Between the gear and the motor of a robot wrist we need a wall that carries the shaft's front bearing and keeps the gear's grease out of the motor.

Datum: the housing's step facing the gear, z 0; the gear lies toward −z. The housing's bore is Ø56 from z 0 to −2.2, then opens for an O-ring. The gear's rim closes it at z −3, and the gear's thin diaphragm begins at z −3.8, with an opening of Ø35. The wave generator starts at z −17. The motor's windings begin at z +2.5.

The bearing is 17 × 26 × 5, at z −5 to 0. A shaft seal 17 × 23 × 3 may run anywhere between z −15 and −6.5. The shaft turns at up to 3,030 rpm. The bearing takes 30 N of spring preload and the gear's thrust in both directions. 6,000 a year.

The part is a disc with a hub, all round, so it is turned from 6061-T6, light and strong enough for these loads.

The disc is 3 mm thick, exactly what lies between the housing's step and the gear's rim. Its edge is Ø56.09, pressed into the Ø56 bore. Thrust toward the motor goes into the step, and thrust toward the gear is held by the press fit.

Neither bearing nor seal fits within 3 mm, so a Ø32 hub reaches down through the gear's Ø35 opening with 1.5 mm to spare all round. It ends at z −11, well short of the wave generator.

The bearing's seat is Ø26.04, which leaves room for adhesive, because the bearing must hold thrust both ways. Below it the bore steps in to Ø23 for the seal, and a last lip of Ø18.5 stops the seal from moving on into the gear.

The part in build123d (millimetres):

```python
"""Small bearing plate. The housing's step, the brief's z 0, lies at z -19.5 here; the gear lies toward -z in both."""

from types import SimpleNamespace as Sizes
from build123d import *

WRIST_STEP = 94.65
SMALL = Sizes(
    name="Small", r=38.5, wall=3, port_r=37.5, out=48, port=WRIST_STEP - 48, mouth=41, cut=28, blend_top=41,
    rim=3, bolt=3, bolt_length=10, bolt_r=33, bolt_places=10, keyhole=6.8, twist=14, spigot_r=29, align_length=10,
    cap_top=62.5, cap_tilt=5, cap_crown=1.5, cap_edge=10, cap_wall=2, cap_screw_r=31, cap_screws={60: 25, 300: 25, 180: 40},
    gear_size=14, gear_r=35, seat=-22.5, brim=2, race=13, race_r=27, flex_r=18.1, ring_r=25, ring=6,
    gear_screw_r=32, gear_screws=8, gear_screw_length=25, ring_screw_r=22, ring_screws=8, ring_screw_length=16, ring_screw_z=-49.5,
    floor=-13.5, port_end=21, plate_r=28, plate=3, stator_r=25, stack=15, stack_top=2, turns=4, rotor_r=14, slots=12, poles=10, cup_wall=3.5,
    bearing="6803", journal_r=8.5, bearing_r=13, bearing_width=5, body_r=9.75, nose_r=7.5, cam_seat_r=7.75, flats=15.1, press=0.012,
    tube_r=6, tube_bearing="6701", tube_bearing_r=9,
    wave_r=12.85, wave_strip=0.25, seal_width=3, motor_seal_r=11.5, output_seal_r=10.5, brim_seal_r=29.5, spline_seal_r=19.5,
    spring=Sizes(outer=27.7, inner=17.3, strip=0.5, free=1, fitted=0.8, newtons=76), nut_thread=26,
    pin_r=21, pin_angle=150, post_r=24, lead_r=20.5, lead_angle=250, lead_hole=5.5, lead_notch=(7.5, 9), board_r=34, eye_r=30.5,
    plugs={"axis power": (8.5, 16.5, 270), "axis bus": (15.5, 6, 0), "port power": (20.5, 14.5, 270), "port bus": (24, -5.5, 0), "motor": (-1, -24, 90)},  # x, y, angle
)
PLATE_PRESS = 0.045
SLIP = 0.02


def half_section(corners):
    """Corners (r, z), (r, z, chamfer) or (r, z, radius, "round") as a sketch to revolve about z."""
    with BuildSketch(Plane.XZ) as sketch:
        Polygon(*[c[:2] for c in corners], align=None)
        for r, z, *edge in corners:
            if edge:
                (fillet if edge[1:] else chamfer)(sketch.vertices().sort_by_distance((r, z, 0))[0], edge[0])
    return sketch.sketch


def front_bearing_z(s):
    return s.seat + s.plate - s.bearing_width


def motor_seal_z(s):
    return front_bearing_z(s) - 1.5 - s.seal_width


def bearing_plate_profile(s):
    """The front bearing is bonded in, and takes the wave generator's thrust both ways."""
    top, hub_r, seal_r = s.seat + s.plate, s.bearing_r + 3, s.motor_seal_r
    return [
        (s.journal_r + 0.75, motor_seal_z(s) - 1.5), (hub_r, motor_seal_z(s) - 1.5, 0.5), (hub_r, s.seat), (s.plate_r + PLATE_PRESS, s.seat), (s.plate_r + PLATE_PRESS, top, 0.5),
        (s.bearing_r + SLIP, top, 0.5), (s.bearing_r + SLIP, front_bearing_z(s)), (seal_r, front_bearing_z(s), 0.3), (seal_r, motor_seal_z(s)), (s.journal_r + 0.75, motor_seal_z(s)),
    ]


corners = bearing_plate_profile(SMALL)

with BuildPart() as part:
    revolve(half_section(corners), Axis.Z)

result = part.part
```
